One arm per pole opens and closes a 250 A circuit breaker. It pivots in a crossbar that turns 30 degrees and swings it 25. Sizes start at the pivot's axis, with the contacts closed and the arm level.
- Pivot: a 4 mm steel pin.
- Moving contact tip: 6 mm wide, 8 mm long, 2 mm thick, brazed underneath, centred 28 mm ahead. Its contact face is 3.1 mm below the axis.
- Contact spring: 5.6 mm in diameter, pushing up with 45 N, 12 mm behind the axis.
- Braid: parted in two and welded to both sides, from 8.5 to 16 mm behind.
- Crossbar: slot at least 6.4 mm wide, its floor 5.6 mm below the axis and ending 6 mm ahead. When the contacts are open, the arm rests on that edge, tipped nose-down by 5 degrees relative to the crossbar.
- 250 A continuous; an arc at the nose on every fault.
- Three per breaker, 300,000 a year.

Current sizes this arm, not force. The spring gives 45 x 12 / 28 = 19 N at the tip, and the bending stress from that is only a few MPa. Copper, 6 mm thick, matches the tip's width and covers the 5.6 mm spring. The narrowest full-current section lies just ahead of the braid, about 9 x 6 = 54 mm², or 4.6 A/mm².

The tip's seat is only 1.1 mm below the pivot's axis. A straight lower edge at that level would cut into the pin's hole. The arm therefore has a belly that drops to 5.1 mm and leaves 3 mm of copper under the hole. The belly is also what rests on the crossbar's slot when the contacts are open.

The nose ends 0.5 mm past the tip.

The outline is blanked from copper bar. The pin's hole, 4.1 mm, is smaller than the arm is thick and would be hard on a punch, so it is drilled.

The model, in OpenSCAD:

```openscad
// Contact arm, lying on its side: the pivot's axis is z, x runs ahead to the nose, and y is up.

$fn = 96;

SEAT = 7;
STRAP_T = 4;
TIP_T = 2;
CROSSBAR = [0, 18.6];
CRANK = [12, -2.5];
ARM_T = 6;
ARM_TAIL = -16;
ARM_BELLY = 5.1;
ARM_PIN_D = 4;
ARM_LOW = CROSSBAR[1] + CRANK[1] - SEAT - STRAP_T - 2 * TIP_T;
PLAY = 0.1;
// Each corner is [x, y, radius].
ARM_OUTLINE = [
    [ARM_TAIL, -ARM_LOW, 1.2], [-7.5, -ARM_LOW, 2], [-4, -ARM_BELLY, 3],
    [8.5, -ARM_BELLY, 3], [22.5, -ARM_LOW, 6], [32.5, -ARM_LOW, 1.2],
    [32.5, 8.3, 2], [8, 9.4, 20], [ARM_TAIL, 7.2, 3]
];

function unit(v) = v / norm(v);
function xy(corner) = [corner[0], corner[1]];

// The arc that rounds corner p, between its neighbours a and b.
function rounded(a, p, b, r) =
    let (
        u = unit(a - p),
        v = unit(b - p),
        half = acos(u * v) / 2,
        centre = p + unit(u + v) * r / sin(half),
        start = p + u * r / tan(half) - centre,
        from = atan2(start[1], start[0]),
        turn = sign(v[0] * u[1] - v[1] * u[0]),
        sweep = 180 - 2 * half,
        steps = max(2, ceil(sweep * $fn / 360))
    )
    [for (i = [0 : steps])
        let (angle = from + turn * sweep * i / steps)
        centre + r * [cos(angle), sin(angle)]];

// A polygon with its corners rounded.
module outline(corners) {
    n = len(corners);
    polygon([
        for (i = [0 : n - 1])
            each rounded(xy(corners[(i + n - 1) % n]), xy(corners[i]),
                         xy(corners[(i + 1) % n]), corners[i][2])
    ]);
}

corners = ARM_OUTLINE;
thickness = ARM_T;
holes = [[[0, 0], ARM_PIN_D + PLAY]];

linear_extrude(height = thickness, center = true)
    difference() {
        outline(corners);
        for (hole = holes)
            translate(hole[0])
                circle(d = hole[1]);
    }
```
